A drone's two-blade folding propeller, 585 mm across, turns anticlockwise seen from above; this is one of its blades. Each blade pivots 25 mm from the shaft on a 5 mm shoulder screw, in a bronze bush of 9 mm outside diameter. PTFE washers 15 mm wide press on it from both sides, 8 mm apart, and the clamp plates beyond them are 10.4 mm apart. Hub screw heads come within 16.5 mm of the pivot. A pair lifts 56 N in hover at about 4,100 rpm and 100 N at the 5,400 rpm peak. Blades are folded by hand for transport and work in sun, rain and spray. Supply 1,600 a year of this hand.

Twist, camber and taper all change along the blade, and 1,600 a year repay a mould. I choose PA6-GF30 and gate it at the root, so that the fibres run along the blade.

The chord is widest, 55 mm, at 68 mm from the pivot, where the pitch is 21°. Towards the tip it falls to 8 mm and 10°, as the speed rises. Edges stay 0.9 mm thick so that they fill.

The root is a disc 26 mm across and 6 mm thick, which passes the hub screws and clears the clamp plates by 2.2 mm. Only its 15 mm boss is 8 mm thick, to meet the washers.

At about 38 g with its centre 123 mm from the shaft, the blade pulls 1.5 kN at 5,400 rpm. Beside the bush that is 13 MPa. Bending is harder: 50 N of lift, centred some 160 mm farther out, gives roughly 140 MPa just outside the root before centrifugal relief. Damp PA6-GF30 breaks at about 110 MPa, so the blade depends on that relief. A spin test at peak speed must prove it.

CAD program (build123d, mm):

```python
"""Propeller blade CCW."""

from build123d import *

PROP_D = 585
BLADE_PIVOT = 25
BLADE_HOLE = 9
WASHER_D = 15
ROOT_T = 8
ROOT_D = 26
ROOT_WEB = 6
BLADE_EDGE = 0.9
BLADE_ROWS = (  # from the pivot, chord, thickness, pitch angle, sweep, rise
    (6, 21, 5.4, 0, 0, 0), (15, 23, 5.4, 2, 0, 0), (28, 31, 5, 13, -2, -1), (45, 46, 4.5, 21, -5, -2),
    (68, 55, 4.3, 21, -6, -2.5), (100, 52, 4, 18.5, -5, -1.5), (140, 44, 3.4, 15.5, -3, 0), (185, 35, 2.8, 13, -2, 1),
    (225, 26, 2.2, 11.5, -2, 2), (252, 18, 1.7, 10.5, -3, 2.7), (PROP_D / 2 - BLADE_PIVOT, 8, 1.3, 10, -5, 3))


def blade_body(hand):
    """Along +x from the pivot, without its hole. Hand 1 turns anticlockwise from above, -1 clockwise."""
    edge = BLADE_EDGE / 2
    with BuildPart() as body:
        for x, chord, thick, pitch, sweep, rise in BLADE_ROWS:
            camber = 0.03 * chord * min(pitch / 7, 1)
            with BuildSketch(Plane.YZ.offset(x) * Pos(hand * sweep, rise) * Rot(0, 0, hand * pitch)):
                with BuildLine():
                    for side in (1, -1):
                        Spline([(hand * chord * along, camber * (1 - 4 * along ** 2) + side * (edge + full * (thick / 2 - edge)))
                                for along, full in ((0.5, 0), (0.38, 0.7), (0.15, 1), (-0.2, 0.68), (-0.5, 0))])
                        Line((side * chord / 2, -edge), (side * chord / 2, edge))
                make_face()
        loft()
        Cylinder(ROOT_D / 2, ROOT_WEB, rotation=(0, 0, 180))
        Cylinder(WASHER_D / 2, ROOT_T)
    return body.part


hand = 1

body = blade_body(hand)
with BuildPart() as piece:
    add(body)
    Hole(BLADE_HOLE / 2)

result = piece.part
```
